Behind a shielded RJ45 plug, something has to cover the cable crimp, serve as the finger grip and keep the cable's side loads off a thin metal strap. The plug is 11.68 x 6.60 mm and ends at y 12.5 (z up from its underside), with a rear opening 8.9 x 3.6 mm centred at z 3.1 and windows in that opening's side walls from y 6.9 to 8.1; the strap, 4 mm wide, climbs at 60° from the underside at y 12.8 to a crimp 4.2 mm wide that fills z 1.43 to 4.90 from y 15 to 21, on a 3.5 mm cable at z 3.3 pulled with 50 N. A latch tip comes down above y 17 under the thumb, the part may be 13 mm wide and reach y 31, it must be V-0 from -30 to +60 °C, and the yearly need is 600,000.

A stiff part takes side loads better than a soft sleeve, so I mould this in white V-0 polycarbonate and slide it over the finished crimp.

Two prongs, 1.1 mm thick and 3.4 mm high, enter the plug's opening, and their 0.5 mm hooks catch in the windows. They bend about 0.44 mm on the way in, a strain of 1.5 x 1.1 x 0.44 / 4.5² = 3.6%. That is high, but it happens once.

The hollow is 6.5 x 3.9 mm at its mouth, with a sloped seat under the strap, so strap and crimp rest on the part. The cable leaves through a 3.7 mm hole with an R0.5 lip.

Outside it matches the plug's 11.68 x 6.60 mm and ends in a half circle at y 27.5. A thumb hollow 0.35 mm deep leaves 1 mm of wall over the crimp. The outside drafts 0.5° both ways from mid height, where the mould parts.

The part in CadQuery (millimetres):

```python
"""Boot. Slid over the crimp until its hooks catch. Strap and barrel lie on it, so that it takes the cable's pull and side loads to the housing."""

from math import radians, tan
import cadquery as cq

WIDTH = 11.68
HEIGHT = 6.6
AXIS_Z = HEIGHT / 2
DRAFT, GAP = 0.5, 0.1
SHEET = 0.25
LENGTH = 12.5
STRAP_W = 4
STRAP_ANGLE = 60
STRAP_Y = 12.8
ROOM_W = 8.9
ROOM_H = 3.6
ROOM_Z = 3.1
WINDOW_END = 8.1
BOOT_END, BOOT_EDGE = 27.5, 0.6
SCOOP_Y, SCOOP_L, SCOOP_R, SCOOP_DEPTH = 14, 59, 36, 0.35
HOLLOW_H, HOLLOW_END, EXIT_D, EXIT_R = 3.9, 24.5, 3.7, 0.5  # room for the crimp, and a rounded way out for the cable
PRONG_X, PRONG_T, PRONG_Y, HOOK = ROOM_W / 2 - GAP, 1.1, 7.1, 0.5  # two prongs fit the housing's room and hook into its windows

inner, catch = PRONG_X - PRONG_T, WINDOW_END - GAP
shoulder = BOOT_END - WIDTH / 2
boot = (
    cq.Workplane("XY", origin=(0, 0, AXIS_Z))
    .polyline([(-WIDTH / 2, shoulder), (-WIDTH / 2, LENGTH), (WIDTH / 2, LENGTH), (WIDTH / 2, shoulder)])
    .threePointArc((0, BOOT_END), (-WIDTH / 2, shoulder))
    .close()
    .extrude(HEIGHT / 2, both=True, taper=DRAFT)
)
boot = boot.faces("<Z or >Z").edges("not <Y").fillet(BOOT_EDGE)

# thumb hollow under the latch's tip
scoop = (
    cq.Workplane("XY", origin=(0, SCOOP_Y, HEIGHT + SCOOP_R - SCOOP_DEPTH))
    .moveTo(0, -SCOOP_L)
    .ellipseArc(SCOOP_R, SCOOP_L, -90, 90)
    .close()
    .revolve(360, (0, 0, 0), (0, 1, 0))
)
boot = boot.cut(scoop)

# prongs
prong = (
    cq.Workplane("XY", origin=(0, 0, ROOM_Z - ROOM_H / 2 + GAP))
    .polyline([
        (inner, LENGTH + 1), (inner, catch), (PRONG_X - 0.4, PRONG_Y), (PRONG_X, PRONG_Y), (PRONG_X + HOOK, catch - GAP),
        (PRONG_X + HOOK, catch), (PRONG_X, catch), (PRONG_X, LENGTH), (PRONG_X + HOOK, LENGTH), (PRONG_X + HOOK, LENGTH + 1),
    ])
    .close()
    .extrude(ROOM_H - 2 * GAP)
    .edges(cq.selectors.NearestToPointSelector((PRONG_X, LENGTH, ROOM_Z)))
    .fillet(0.4)
)
boot = boot.union(prong).union(prong.mirror("YZ"))

# the cable's way out, the room for the crimp, and the seat for the strap
way_out = cq.Workplane("XZ", origin=(0, BOOT_END, AXIS_Z)).circle(EXIT_D / 2).extrude(BOOT_END - HOLLOW_END)
boot = boot.cut(way_out)
boot = boot.edges().filter(lambda e: e.Center().y > BOOT_END - EXIT_R).fillet(EXIT_R)

hollow = (
    cq.Workplane("ZX", origin=(0, LENGTH, AXIS_Z))
    .rect(HOLLOW_H, 2 * inner)
    .extrude(HOLLOW_END - LENGTH, taper=DRAFT)
)
boot = boot.cut(hollow)

seat = STRAP_Y + SHEET / 2 * tan(radians(STRAP_ANGLE / 2))
strap_seat = (
    cq.Workplane("YZ")
    .polyline([(LENGTH, 0), (seat, 0), (seat + AXIS_Z / tan(radians(STRAP_ANGLE)), AXIS_Z), (LENGTH, AXIS_Z)])
    .close()
    .extrude(STRAP_W / 2 + GAP, both=True)
)
boot = boot.cut(strap_seat)

result = boot
```
